Inside a robot's forearm a hollow shaft turns the wrist at up to 2,900 rpm and 7 N m, with a second, 10 mm shaft running through it. This part is its long middle piece, 1,008 mm between the shoulders of two steel end pieces, whose spigots are 25.18 mm across and enter 40 mm at each end. A bearing of 30 mm bore and 7 mm width supports it from 532 mm behind the front end and must slide on from the rear; two 14 mm bushes, turned to suit the bore, sit inside from 328 and 688 mm. The shaft must run true, and 400 are needed a year.

The torque is small: at the thinned ends it causes 7,000 × 15 / 39,500 = 2.7 MPa of shear. Stiffness and true running decide, so I want the largest tube that fits the 30 mm bearing.

Precision tube of 30 x 2.5 mm in S355 suits, because it can be welded to the end pieces. It is ordered with its outside tolerance all above size, 30.00 to 30.16 mm, since the usual ±0.08 mm could leave it too thin to grind. It is sawn to 1,008 mm and ground outside to 29.96 mm, so the bearing slides along it to its place and is bonded there.

Both ends are ground inside to 25.20 mm for 41 mm, a close fit for the spigots that centres them before welding. Between them the drawn 25 mm bore stays as it is and takes the bushes. After welding, the rear seam is dressed to below 29.96 mm, so that the bearing passes it, and the whole shaft is straightened and balanced.

The model, in CadQuery:

```python
"""Bend tube. x runs backward from the wrist's centre, and the tube's front end is at x = 72."""

import cadquery as cq

FOREARM = 980               # from the elbow's axis to the wrist's centre, along the forearm
MIDDLE_BEARING = (30, 42, 7)
TUBE_STOCK = (30, 2.5)
TUBE_FRONT = 72
TUBE_BACK = FOREARM + 100
SPIGOT_D = 25.18
SPIGOT_L = 40

tube = (
    cq.Workplane("YZ", origin=(TUBE_FRONT, 0, 0))
    .circle((MIDDLE_BEARING[0] - 0.04) / 2)
    .circle(TUBE_STOCK[0] / 2 - TUBE_STOCK[1])
    .extrude(TUBE_BACK - TUBE_FRONT)
)

for start in (TUBE_FRONT, TUBE_BACK - SPIGOT_L - 1):
    seat = cq.Workplane("YZ", origin=(start, 0, 0)).circle((SPIGOT_D + 0.02) / 2).extrude(SPIGOT_L + 1)
    tube = tube.cut(seat)

result = tube.faces("<X or >X").edges().chamfer(0.2)
```
